- Outer half of a steering bearing under a small guided vehicle. It stays with the vehicle while the wheel unit turns below it.
- Heights are measured down from the vehicle's mounting face.
- Vehicle: opening 126 mm, twelve M6 screws from above on a 144 mm circle.
- Inner bearing ring: 116 mm outside. Thirty 8 mm balls run on a 117 mm circle, 11.5 down, with four-point contact. They go in through a plugged hole in the inner ring. Its two lip seals, at 1 to 3 and 20 to 22 down, suit a 118 mm bore.
- Steering pinion: 31 teeth, module 1.5, 20 degrees, 102.75 mm from the axis, 2.5 to 20 down.
- Limit cam: sits 20 down, at radius 67.5 to 77, with its middle midway between two of the vehicle's M6 screws. Two M4 screws at ±6 degrees and two 4 mm dowels at ±10.5 degrees, all on radius 72.
- Loads: 4,000 N down, 350 Nm of tilt, 190 Nm peak steering torque, 2,700 N along the cam.
- Dusty floors. 600 a year.

Centre distance and pinion leave 106 teeth for this ring, so bearing, gear and vehicle mount can share one piece. It is turned from 42CrMo4 and hobbed. The raceway is induction hardened and ground, because weight and tilt alone press the worst ball with (4,000 / 30 + 4 x 350 / (0.117 x 30)) / sin 45° = 750 N.

The raceway is a gothic arch of 4.2 mm radius, which gives each 8 mm ball two of its four contacts.

Above the teeth the ring steps in to 154 mm, and below them to 130. Both are inside the 155.25 mm root circle, so the hob runs straight through. The teeth are 17.5 mm wide, as the pinion's.

A spigot 3.5 mm high centres the ring in the vehicle. The M6 threads are 12 mm deep and leave 2.6 mm of metal to the tooth roots.

The cam's screws come from above, with heads sunk 1.5 mm below the mounting face. Its dowels are pressed in from below.

CAD program (FreeCAD, mm):

```python
"""Outer ring. z runs up, and the vehicle's mounting face lies at z = 32. Stays with the chassis: spigot 126, twelve M6 on 144. The ends of its teeth are deburred in a vibratory trough."""

import math
import FreeCAD as App
import Part
from FreeCAD import Vector

EDGE = 0.5  # chamfer on edges and lead-ins
DOWEL_PRESS = 0.02
THREADS = {2: (0.4, 2.4, 3.8, 1.5), 3: (0.5, 3.4, 5.5, 2.5), 4: (0.7, 4.5, 7, 3), 5: (0.8, 5.5, 8.5, 4), 6: (1, 6.6, 10, 5), 8: (1.25, 9, 13, 6)}
DRILL_POINT, SPARE_PITCHES = 140, 3
PRESSURE_ANGLE = 20
COVER_COUNTERBORE = 7.5
M3 = 1.5
RING_Z = 106
BACKLASH3 = 0.1
TEETH_LOW, TEETH_HIGH, RING_FACE, RING_FACE_D = 12, 29.5, 32, 154
RING_SPIGOT_D, RING_SPIGOT_TOP, RING_COLLAR_D, RING_COLLAR_LOW, RING_BORE = 126, 35.5, 130, 7.5, 118
CHASSIS_PCD, CHASSIS_HOLES, CHASSIS_DEPTH = 144, 12, 12
INNER_D = 116
BALL_R = (INNER_D + RING_BORE) / 4
RACE_Z = 20.5
RACE_R = 4.2
RACE_OFFSET = 0.12
CAM_SCREW_ANGLE = 6
CAM_SCREW_SEAT = 26.5
CAM_AT = 150
CAM_DOWEL_D = 4
CAM_DOWEL_IN = 6
CAM_DOWEL_ANGLE = 10.5

AXIS_Z = Vector(0, 0, 1)


def polar(r, angle):
    return r * math.cos(math.radians(angle)), r * math.sin(math.radians(angle))


def round_places(r, angles, z=0):
    return [Vector(*polar(r, a), z) for a in angles]


def corners(rows):
    """(diameter, z[, chamfer]) rows as (radius, z) points, with the chamfers cut."""
    points, out = [Vector(d / 2, 0, z) for d, z, *_ in rows], []
    for k, (p, row) in enumerate(zip(points, rows)):
        out += [p + (q - p).normalize() * row[2] for q in (points[k - 1], points[(k + 1) % len(rows)])] if len(row) > 2 else [p]
    return out


def half_section(rows):
    points = corners(rows)
    return Part.Face(Part.makePolygon(points + points[:1]))


def turned(section):
    return section.revolve(Vector(0, 0, 0), AXIS_Z, 360)


def point_length(d):
    return d / 2 / math.tan(math.radians(DRILL_POINT / 2))


def tap_drill(d):
    return round(d - THREADS[d][0] + 0.001, 1)


def drilled_depth(d, thread, spare):
    return thread + spare * THREADS[d][0]


def tapped(d, thread, blind=True, spare=SPARE_PITCHES):
    """A tapped hole from z = 0 down, with a chamfered mouth; a blind one is drilled some spare pitches deeper."""
    core, deep = tap_drill(d), drilled_depth(d, thread, spare)
    end = [(core, -thread), (core, -deep), (0, -deep - point_length(core))] if blind else [(0, -thread)]
    return turned(half_section([(0, 0), (d + 0.4, 0), (d, -0.2), (d, -thread), *end]))


def reamed(d, depth, blind=True):
    """A reamed hole from z = 0 down, with a lead-in."""
    end = [(d - 0.2, -depth), (d - 0.2, -depth - 1), (0, -depth - 1 - point_length(d - 0.2))] if blind else [(0, -depth)]
    return turned(half_section([(0, 0), (d + 0.6, 0), (d, -0.3), (d, -depth), *end]))


def upward(places):
    """Places for holes that are drilled from the low end of a piece."""
    return [App.Placement(p, App.Rotation(Vector(1, 0, 0), 180)) for p in places]


def tooth_half(m, z, shift, backlash, r):
    """Half the angle that an involute tooth fills at radius r, in degrees."""
    alpha = math.radians(PRESSURE_ANGLE)
    at = math.acos(min(m * z / 2 * math.cos(alpha) / r, 1))
    return math.degrees((math.pi / 2 + 2 * shift * math.tan(alpha) - backlash / m) / z + math.tan(alpha) - alpha - math.tan(at) + at)


def tip_d(m, z, shift=0):
    return m * (z + 2 + 2 * shift)


def tooth_gaps(m, z, shift, backlash, at):
    """The gaps of a hobbed spur gear at height at; a tooth stands on +x."""
    root, tip = m * (z / 2 - 1.25 + shift), tip_d(m, z, shift) / 2 + 0.05
    start = max(root + 0.3 * m, m * z / 2 * math.cos(math.radians(PRESSURE_ANGLE)))
    left, right = ([Vector(*polar(r, side * (180 / z - tooth_half(m, z, shift, backlash, r))), at) for r in (start, 0.6 * start + 0.4 * tip, tip)] for side in (1, -1))
    outside = Vector(tip + m, 0, at)
    gap = Part.Face(Part.Wire([
        Part.Arc(right[0], Vector(root, 0, at), left[0]).toShape(),
        Part.Arc(*left).toShape(),
        Part.LineSegment(left[2], outside).toShape(),
        Part.LineSegment(outside, right[2]).toShape(),
        Part.Arc(*right[::-1]).toShape(),
    ]))
    return [gap.rotated(Vector(0, 0, 0), AXIS_Z, (k + 0.5) * 360 / z) for k in range(z)]


def race_arcs(side):
    """The gothic arch of a raceway as two three-point arcs from the top down; side is 1 in the outer ring, -1 in the inner."""
    centre, land = BALL_R - side * RACE_OFFSET, (RING_BORE if side > 0 else INNER_D) / 2
    first, last = math.degrees(math.acos(abs(land - centre) / RACE_R)), math.degrees(math.asin(RACE_OFFSET / RACE_R))
    upper = [Vector(centre + side * x, 0, RACE_Z - RACE_OFFSET + y) for x, y in (polar(RACE_R, a) for a in (first, 45, last))]
    return upper, [Vector(p.x, 0, 2 * RACE_Z - p.z) for p in upper[::-1]]


def race_section(side):
    upper, lower = race_arcs(side)
    back = [lower[2], Vector(BALL_R, 0, lower[2].z), Vector(BALL_R, 0, upper[0].z), upper[0]]
    edges = [Part.Arc(*upper).toShape(), Part.Arc(*lower).toShape()]
    edges += [Part.LineSegment(p, q).toShape() for p, q in zip(back, back[1:])]
    return Part.Face(Part.Wire(edges))


OUTER_RING = [(RING_BORE, RING_COLLAR_LOW, EDGE), (RING_COLLAR_D, RING_COLLAR_LOW, EDGE), (RING_COLLAR_D, TEETH_LOW), (tip_d(M3, RING_Z), TEETH_LOW, 0.8),
              (tip_d(M3, RING_Z), TEETH_HIGH, 0.8), (RING_FACE_D, TEETH_HIGH), (RING_FACE_D, RING_FACE, EDGE), (RING_SPIGOT_D, RING_FACE),
              (RING_SPIGOT_D, RING_SPIGOT_TOP, EDGE), (RING_BORE, RING_SPIGOT_TOP, 0.8)]
CHASSIS_ANGLES = [(k + 0.5) * 360 / CHASSIS_HOLES for k in range(CHASSIS_HOLES)]
CAM_SCREW_ANGLES = [CAM_AT - CAM_SCREW_ANGLE, CAM_AT + CAM_SCREW_ANGLE]
CAM_DOWEL_ANGLES = [CAM_AT - CAM_DOWEL_ANGLE, CAM_AT + CAM_DOWEL_ANGLE]

ring = turned(half_section(OUTER_RING))
ring = ring.cut(turned(race_section(1)))

chassis_hole = tapped(6, CHASSIS_DEPTH)
holes = [chassis_hole.translated(p) for p in round_places(CHASSIS_PCD / 2, CHASSIS_ANGLES, RING_FACE)]
for p in round_places(CHASSIS_PCD / 2, CAM_SCREW_ANGLES, RING_FACE):
    screw = Part.makeCylinder(THREADS[4][1] / 2, RING_FACE - TEETH_LOW + 1, p, Vector(0, 0, -1))
    head = Part.makeCylinder(COVER_COUNTERBORE / 2, RING_FACE - CAM_SCREW_SEAT, p, Vector(0, 0, -1))
    holes.append(screw.fuse(head).removeSplitter())
dowel_hole = reamed(CAM_DOWEL_D - DOWEL_PRESS, CAM_DOWEL_IN)
for place in upward(round_places(CHASSIS_PCD / 2, CAM_DOWEL_ANGLES, TEETH_LOW)):
    holes.append(dowel_hole.transformed(place.toMatrix()))
ring = ring.cut(holes)

gaps = tooth_gaps(M3, RING_Z, 0, BACKLASH3, TEETH_LOW - 1)
ring = ring.cut([gap.extrude(Vector(0, 0, TEETH_HIGH - TEETH_LOW + 2)) for gap in gaps])

result = ring
Part.show(result)
```
